The whole load of a 200 kg hoist passes through this cap: 1.96 kN, 2.45 kN at proof load and up to 6.25 kN if the drive stalls at its peak. It holds the handle on its swivel.

From the handle hub's top face, on the rope's axis:

- Hub: 56 across, with a 34 mm recess 6 deep, and four M4 threads on a 44 circle.
- Thrust bearing 51102, 28 across, from 1 to 10 mm up. It pushes upward against the cap.
- Spindle: 15 mm, rising through the middle, steadied by a plain bush 17 outside and 8 long in its seat.
- Slip ring stator: bore 34, outside 62. It stands 10 mm up, over the screws, and has a 3 x 3 peg 22 mm from the axis, midway between two screws.
- The bush has a flange 1 mm thick on top, and the plate that turns above it starts 21 mm up.

600 a year.

If this part fails, the load drops, so it is 42CrMo4, turned all over.

The thrust bearing sits in a 28.2 mm pocket and pushes against a roof 9.9 mm thick. The slip ring's bore limits the boss above to 34 mm. That makes the ring between pocket and boss the weakest section: π/4 × (34² − 28.2²) = 283 mm². It sees 7 MPa in direct tension at rated load and 22 MPa at the drive's peak.

Below the boss a flange, 56 across and 10 thick, takes four M4 screws. Their heads are sunk 4.5 mm, so the slip ring can lie flat over them. A spigot of 33.96 mm, 2 mm deep, centres the cap in the hub.

The roof is bored 17 mm for the spindle's bush. Spigot, pocket and bush seat come from one chucking, so the spindle stands square to its bearing. A small blind hole takes the slip ring's peg.

The model, in build123d:

```python
"""Swivel cap. z runs up the rope's axis, and z = 0 lies 56 mm below the hub's top face."""

import math
from build123d import *

CLEAR = {2: 2.4, 3: 3.4, 4: 4.5, 5: 5.5, 6: 6.6, 8: 9, 10: 11}
THRUST_BEARING = (15, 28, 9)  # 51102
HUB_D = 56
HUB_TOP = 56
CAP_PCD = 44
CAP_BOSS = 34
THRUST_Z = 57
CAP_TOP = 75.9


def circle(pcd, count, start=0):
    return [(pcd / 2 * math.cos(a), pcd / 2 * math.sin(a)) for a in (math.radians(start + 360 * k / count) for k in range(count))]


def chamfered(profile):
    """A turned profile of (diameter, z); a third number chamfers that corner."""
    out = []
    for before, corner, after in zip([profile[-1], *profile], profile, [*profile[1:], profile[0]]):
        for other in (before, after) if len(corner) > 2 else ():
            part = corner[2] / math.hypot((other[0] - corner[0]) / 2, other[1] - corner[1])
            out.append((corner[0] + (other[0] - corner[0]) * part, corner[1] + (other[1] - corner[1]) * part))
        out += [corner] * (len(corner) == 2)
    return out


def half_section(profile):
    return Face(Wire.make_polygon([(d / 2, 0, z) for d, z in chamfered(profile)]))


CAP_BOLTS, CAP_SPIGOT = circle(CAP_PCD, 4, 45), 2
THRUST_TOP, CAP_SINK, PEG_D, PEG_L = THRUST_Z + THRUST_BEARING[2], 4.5, 3, 3
PEG_AT = (CAP_PCD / 2, 0, THRUST_TOP)  # the slip ring's peg
CAP_OUTSIDE = [(17, CAP_TOP), (CAP_BOSS, CAP_TOP, 0.6), (CAP_BOSS, THRUST_TOP), (HUB_D, THRUST_TOP, 0.4), (HUB_D, HUB_TOP)]
CAP_UNDERSIDE = [(THRUST_BEARING[1] + 0.2, HUB_TOP - CAP_SPIGOT), (CAP_BOSS - 0.04, HUB_TOP - CAP_SPIGOT, 0.4), (CAP_BOSS - 0.04, HUB_TOP), (HUB_D, HUB_TOP)]
CAP_INSIDE = [(CAP_BOSS, HUB_TOP - CAP_SPIGOT), (THRUST_BEARING[1] + 0.2, HUB_TOP - CAP_SPIGOT, 0.5), (THRUST_BEARING[1] + 0.2, THRUST_TOP), (17, THRUST_TOP), (17, CAP_TOP)]

with BuildPart() as cap:
    revolve(half_section(CAP_OUTSIDE + CAP_UNDERSIDE[-2:0:-1] + CAP_INSIDE[1:-1]), Axis.Z)
    with Locations(*[(*p, THRUST_TOP) for p in CAP_BOLTS]):
        CounterBoreHole(CLEAR[4] / 2, 4, CAP_SINK)
    with Locations(PEG_AT):
        Hole(PEG_D / 2 + 0.1, PEG_L + 0.5)

result = cap.part
```
